Background: in each terminal of a relay socket, an M3 x 0.5 screw pulls a clamp down on the wires. This part holds the screw's thread from below.

- Seat: a slot in plastic (PBT-GF30) between two cheeks 4.4 apart, narrowed to 4.32 by small ribs that grip the part. Across the slot, housing walls stand 6.1 apart.
- The plastic beside the slot ends 2.3 above the seat. A brass pad lies over it, and all clamping force must pass from pad to nut, none into the plastic.
- Torque is 0.5 N m, at worst 0.7, and the part must not turn.
- With the thickest wires the screw reaches only 1.8 below the pad, the last 0.3 of it tapered.
- It must not be possible to fit it the wrong way round in the slot.
- Zinc or similar protection against rust.
- 14 per socket, 7,000,000 a year.

At seven million a year the nut is cold-formed from soft steel, pierced, tapped and zinc-plated.

It is 4.4 wide to fill the slot and 5.8 long. The length spreads the torque: with 0.3 corner radii the flanks bear over 5.2. Each flank presses with one half, hardest at the end, so the two forces lie 2/3 x 5.2 = 3.5 apart, and the worst torque of 0.7 N m presses with 0.7 / 0.0035 = 200 N on each cheek. Over 2.6 x 2.3 that is 33 MPa, and 67 at the very end, which PBT-GF30 bears, so the nut does not turn. A shorter nut would press harder on the cheeks. At 5.8 it also cannot enter the 4.4 slot crosswise, and it clears the housing walls by 0.15 a side.

The thickness of 2.4 brings the top 0.1 above the plastic, so the pad is clamped on steel alone. At the worst torque the screw clamps with about 0.7 / (0.2 x 0.003) = 1170 N. With the thickest wires 1.5 of full thread is engaged. Counting half of it as metal, the shear is 1170 / (3.14 x 3 x 1.5 / 2) = 166 MPa. Mild steel shears off at about 200, so the thread holds, though with little to spare.

CAD program (build123d, mm):

```python
"""Terminal nut."""

from build123d import *

THREAD_D = 3
NUT_L, NUT_W, NUT_T, NUT_R = 4.4, 5.8, 2.4, 0.3

with BuildPart() as part:
    with BuildSketch():
        RectangleRounded(NUT_L, NUT_W, NUT_R)
        Circle(THREAD_D / 2, mode=Mode.SUBTRACT)
    extrude(amount=NUT_T)

result = part.part
```
